This lid closes the opening through which a gear of a robot's wrist and its end screw are put in. With the wrist's tilt axis as datum, the aluminium case has a flat pad from −50 to 78 mm along its length and ±50 mm across, with 28 mm corners at the −50 mm end, an opening from −40 to 44 mm and ±39 mm, whose corners at the −40 mm end are rounded to 37 mm, and M5 threads at (−34, ±34) and (58, ±34). Grease is flung against its inside and must not leak, a gear turns 11 mm behind it, and on the outside of the wrist it gets knocked by fixtures, although the case's gear housing, further along, stands 19 mm prouder than the pad; 1,500 a year.

There is no pressure behind the lid, only splashed grease, so a flat plate with sealant on the joint will do. A ring of 2.5 mm cord would fit the 10 or 11 mm beside the opening, but not the way past the two screws at the rounded end: under 5 mm is left there between hole and opening, and a 3.2 mm groove would have walls of less than 1 mm.

The plate is 6 mm 6061-T6, laser-cut, tumbled and painted on its outside only, as the joint's anaerobic sealant cures against bare metal. Aluminium grows with the case as the wrist warms, so the sealant isn't sheared. The thickness is there for knocks, and the flat inside keeps the full 11 mm to the gear.

The outline is 125 × 100 mm, as wide as the pad and 3 mm short of its square end. All four corners are rounded to 28 mm, like the pad's at one end, which removes the points that would catch on a fixture and still leaves at least 11 mm from each screw's centre to the edge. Four 5.5 mm holes take the M5 screws.

CAD program (OpenSCAD, mm):

```openscad
// Side lid.

$fn = 96;

CLEARANCE = 5.5;  // M5
CASE_HALF = 50;
LID_BOLTS = [for (x = [-34, 58], side = [1, -1]) [x, side * 34]];

LID = [125, 2 * CASE_HALF, 28];  // width, height, corner radius
LID_X = 12.5;
LID_T = 6;

eps = 0.01;

module slab(width, height, radius) {
    hull()
        for (x = [-1, 1], y = [-1, 1])
            translate([x * (width / 2 - radius), y * (height / 2 - radius)])
                circle(r = radius);
}

difference() {
    translate([LID_X, 0, 0])
        linear_extrude(LID_T)
            slab(LID[0], LID[1], LID[2]);

    for (p = LID_BOLTS)
        translate([p[0], p[1], -eps])
            cylinder(d = CLEARANCE, h = LID_T + 2 * eps);
}
```
